A control box, wider than the column behind it, hangs on two of these parts, one 244 mm above the other. Sideways positions are in mm from the column's centre line; all screws of one part lie at one height.

1. Behind: the flat face of a 150 mm wide steel column, with M6 threads at -45 and +45, 6.35 mm deep.
2. In front: the box's flat back, from -210 to +230, with M6 threads 10 mm deep at -195 and +215. It must lie flat against this part.
3. The box's screws go in from behind, beside the column.
4. Box and operating panel weigh 14 kg together, with their centre of mass 130 mm in front of this part.
5. It should not show beyond the box's sides.
6. Indoor plant air. 8,000 a year.

The box leans forward and pulls the upper rail's ends away from the column: 14 x 9.81 x 130 / 244 = 73 N, or 37 N an end. The far end has a lever of 170 mm from the column's screw. Across the countersunk hole there, 37 x 170 / 131 mm³ gives about 48 MPa, so flat S235 strip of 4.76 x 48 mm is enough without a fold.

The rail is 440 mm long and set 10 mm off the column's centre, like the box, so it ends flush with the box's sides. The box's back lies against it, so the two column screws are countersunk: their 13.4 mm heads sink about 3.4 mm into the plate. The box's screws pass through plain 6.6 mm holes. The ends are 45 mm wide ears, 14 mm taller than the strip. It is laser cut, countersunk and powder coated.

The part in CadQuery (millimetres):

```python
"""Box rail. Screwed across the column; the control box is screwed to its ends. x across, y up."""

import cadquery as cq

CLEARANCE = {2: 2.4, 2.5: 2.9, 3: 3.4, 4: 4.5, 5: 5.5, 6: 6.6, 8: 8.5, 12: 13.5}
SUNK_HEAD = 2.24  # diameters, ISO 10642
RAIL_W = 48
RAIL_T = 4.76
RAIL_INNER = 45
RAIL_OUTER = 205
RAIL_EAR_W, RAIL_EAR_H = 45, 14
BOX_Y = 10
BOX_W = 440

rail = (
    cq.Workplane("XY", origin=(BOX_Y, 0, 0))
    .rect(BOX_W, RAIL_W)
    .extrude(RAIL_T)
    .pushPoints([(side * (BOX_W - RAIL_EAR_W) / 2, RAIL_EAR_H / 2) for side in (-1, 1)])
    .rect(RAIL_EAR_W, RAIL_W + RAIL_EAR_H)
    .extrude(RAIL_T)
    .edges("|Z and (>Y or <Y)")
    .fillet(5)
)
rail = (
    rail.faces(">Z")
    .workplane(origin=(BOX_Y, 0, RAIL_T))
    .rarray(2 * RAIL_OUTER, 1, 2, 1)
    .hole(CLEARANCE[6])
)
rail = (
    rail.faces(">Z")
    .workplane(origin=(0, 0, RAIL_T))
    .pushPoints([(RAIL_INNER, 0), (-RAIL_INNER, 0)])
    .cskHole(CLEARANCE[6], SUNK_HEAD * 6, 90)
)

result = rail
```
